A model excavator has a powered folding boarding ladder, and we need the side member of its upper flight. Two make a flight, 120 a year.

The datum is the flight's pivot. The knee, where the lower flight hangs, is 103.5 mm away. At the pivot this part carries a 3 mm journal, drawn against its face by an M2 screw that reaches 2 mm beyond the journal. At the knee it turns on a 3 mm journal fixed to the lower flight.

Four treads, 12 mm deep, join the two members. Their middles are 18, 37, 56 and 75 mm along the line from pivot to knee, and 7.5 mm off it on the walking side. They stand at about 42° to that line, so that they are level when the flight has swung down by 112°. A lever on one member turns the flight with up to 2.7 N m. Other plates run 0.3 mm away on both sides. The two members measure 41.4 mm over their outer faces, and when folded up they reach into a notch in the catwalk's floor that is 41.4 mm wide. Grit and rain reach it.

Plates pass 0.3 mm away on both sides, so this has to be a plain flat piece with nothing standing out. I laser-cut it from 2 mm stainless 304, which also gives the M2 screw at the pivot five threads.

At 41.4 mm the notch in the catwalk's floor leaves no gap. Just above the pivot the folded members reach up to 0.9 mm into it, and they would rub on its sides. So I ask the floor's designer to cut the notch 0.3 mm wider on each side, 42 mm in all, before the flight is fitted. That gives the members the same gap there as they have to the other plates, and their own shape stays as it is.

The two joints lie on one edge of the shape and the treads on the other. So the outline runs round a 4 mm radius at each joint and bulges toward the walking side, to 14 mm off the joint line. That makes it 18 mm deep where the treads are, and they can be welded along their whole ends.

The weakest place is at the pivot, where the plate is only 8 mm deep: 2,700 N mm / (2 x 8² / 6) = 127 MPa if one member takes all the torque. That is about 60% of the yield of 304.

The pivot hole is 2 mm, for the thread. The knee hole is 3.1 mm, which lets the 3 mm journal turn with a little room for paint and grit. Both are made in a jig, because two members with unequal centres would twist the flight.

CAD program (CadQuery, mm):

```python
"""Upper stringer, as it stands with the ladder folded up. The origin is the machine's: the pivot lies at y = -200, z = 160, and the middle of the plate at x = 0."""

from math import acos, atan2, cos, degrees, dist, radians, sin
import cadquery as cq


def polar(radius, angle, centre=(0, 0)):
    return centre[0] + radius * cos(radians(angle)), centre[1] + radius * sin(radians(angle))


PLATE = 2
LADDER_PIVOT = (-200, 160)
LADDER_KNEE = (-236, 257)
PIVOT_HOLE = 3.1


def belt_ways(circles):
    """The angle at which a belt leaves each of the circles (u, v, radius), listed anticlockwise."""
    return [degrees(atan2(b[1] - a[1], b[0] - a[0]) - acos((a[2] - b[2]) / dist(a[:2], b[:2]))) for a, b in zip(circles, [*circles[1:], circles[0]])]


def hull(circles, plane="XY"):
    """The outline of a belt round the circles."""
    ways = belt_ways(circles)
    outline = cq.Workplane(plane).moveTo(*polar(circles[0][2], ways[-1], circles[0]))
    for k, c in enumerate(circles):
        start, end = ways[k - 1], ways[k]
        if k:
            outline = outline.lineTo(*polar(c[2], start, c))
        middle = start + (end - start) % 360 / 2
        outline = outline.threePointArc(polar(c[2], middle, c), polar(c[2], end, c))
    return outline.close()


def along_flight(start, end, run, off):
    """A point so far along a flight, and so far toward its walking side."""
    angle = degrees(atan2(end[1] - start[1], end[0] - start[0]))
    return polar(off, angle - 90, polar(run, angle, start))


on = lambda run, off: along_flight(LADDER_PIVOT, LADDER_KNEE, run, off)
stringer = (
    hull([(*LADDER_PIVOT, 4), (*on(16, 11), 3), (*on(92, 11), 3), (*LADDER_KNEE, 4)], "YZ")
    .moveTo(*LADDER_PIVOT).circle(2 / 2)
    .moveTo(*LADDER_KNEE).circle(PIVOT_HOLE / 2)
    .extrude(PLATE / 2, both=True)
)

result = stringer
```
